Between the two rails of a robot's lower arm, 190 mm apart inside, a floor carries about 3 kg of milking units. With x measured from the arm's hinge (negative toward the cups) and y from its middle, M6 screws from below hold eight valves and cups at x -735 and -665, y ±22 and ±66, and other units at (-625, -50), (-612, 35), (-612, 75), (-505, -60), (-405, 60) and (-325, -50). The unit held at (-505, -60) and (-405, 60) is a milk sensor, which stands flat on 130 x 150 mm round (-455, 0); the one at (-325, -50) is 80 mm round. A control box takes M5 clinch nuts at (-273, -46) and (-127, -46). An M16 pivot bolt passes at (-565, 40). Four milk hoses and cables leave downward round (-197, 48). Two hood posts, at (-625, 0) and (-300, 5), may press with 500 N each. In milking the arm falls 4° toward the cups. Wash water must run off; 2,000 a year.

Nearly everything here is a hole at a given place, so a flat laser-cut plate is the natural form. I use 3 mm stainless 304, 680 x 190 mm, welded to the rails along both long edges. Held that way, it needs no folds of its own.

The fourteen unit screws get 6.6 mm holes, which forgive small errors in the bought units. The control box gets 6.4 mm holes for its clinch nuts, because its screws are driven from above. The pivot bolt has a 17 mm hole.

Hoses and cables share one opening of 146 x 76 mm with 10 mm corners, beside the control box and clear of it. Three slots, each 14 mm wide, drain the floor. The milk sensor stands flat on x -520 to -390, where it would shut any slot under it, and water flowing down from the hinge would collect against its edge at x -390. So one slot, 150 mm long like that edge, crosses the arm at x -377. It lies open, 6 mm uphill of the sensor and 5 mm clear of the round unit at (-325, -50). The other two are 80 mm long: one at x -520, of which the sensor shuts half and leaves the downhill half open, and one between the two rows of valves and cups.

The part in FreeCAD (millimetres):

```python
"""Arm floor."""

import FreeCAD as App
import Part
from FreeCAD import Vector

RAIL_SIDE = 110
RAIL_W = 30
SWING_AT = (-565, 40)
NODE_SIZE = (132, 92, 42)
BOTH = (1, -1)


def rect(x0, x1, y0, y1):
    """A plate 3 thick with its top at z = 0."""
    return Part.makeBox(x1 - x0, y1 - y0, 3, Vector(x0, y0, -3))


def pad(w, h, r, x, y):
    """A plate centred on x, y, with its upright edges rounded by r."""
    plate = rect(x - w / 2, x + w / 2, y - h / 2, y + h / 2)
    upright = [e for e in plate.Edges if e.BoundBox.ZLength > 2.9]
    return plate.makeFillet(r, upright)


def slot(w, length, x, y):
    """A plate along y with round ends, centred on x, y."""
    r, s = w / 2, length / 2 - w / 2
    a, b = Vector(x + r, y - s, -3), Vector(x + r, y + s, -3)
    c, d = Vector(x - r, y + s, -3), Vector(x - r, y - s, -3)
    wire = Part.Wire([
        Part.LineSegment(a, b).toShape(),
        Part.Arc(b, Vector(x, y + s + r, -3), c).toShape(),
        Part.LineSegment(c, d).toShape(),
        Part.Arc(d, Vector(x, y - s - r, -3), a).toShape(),
    ])
    return Part.Face(wire).extrude(Vector(0, 0, 3))


def holes(places, d, depth=15):
    """Round holes along z of each place, depth to either side of it."""
    return [Part.makeCylinder(d / 2, 2 * depth, p - Vector(0, 0, depth)) for p in places]


NODE_SCREWS = [Vector(s * (NODE_SIZE[0] / 2 + 7), 0, 0) for s in BOTH]
ARM_FLOOR_X = (-790, -110)
FLOOR_WAY, FLOOR_WAY_AT = (146, 76, 10), (-197, 48)  # milk hoses and cables leave the arm here
QUARTERS = [-66 + 44 * k for k in range(4)]
SHUT_OFFS, FOREMILK_CUPS = ([Vector(x, y, 0) for y in QUARTERS] for x in (-735, -665))
MILK_SENSOR, VACUUM_BUFFER, SPLITTER, ARM_NODE = Vector(-455, 0, 0), Vector(-325, -50, 0), Vector(-625, -50, 0), Vector(-200, -46, 0)
VENT_VALVE = Vector(-612, 55, 0)
VENT_TAPS = ((0, 20), (0, -20))
SENSOR_TAPS = ((50, 60), (-50, -60))
DECK_SCREWS = (
    SHUT_OFFS
    + FOREMILK_CUPS
    + [MILK_SENSOR + Vector(x, y, 0) for x, y in SENSOR_TAPS]
    + [VACUUM_BUFFER, SPLITTER]
    + [VENT_VALVE + Vector(x, y, 0) for x, y in VENT_TAPS]
)


def make_arm_floor():
    half = RAIL_SIDE - RAIL_W / 2
    floor = rect(*ARM_FLOOR_X, -half, half)
    cuts = [pad(*FLOOR_WAY, *FLOOR_WAY_AT)]
    for x, length in ((-700, 80), (-520, 80), (-377, 150)):
        cuts.append(slot(14, length, x, 0))  # drains; the long one lies just uphill of the milk sensor
    cuts += holes(DECK_SCREWS, 6.6)
    cuts += holes([ARM_NODE + p for p in NODE_SCREWS], 6.4)
    cuts += holes([Vector(*SWING_AT, 0)], 17)
    return floor.cut(cuts)


result = make_arm_floor()
Part.show(result)
```
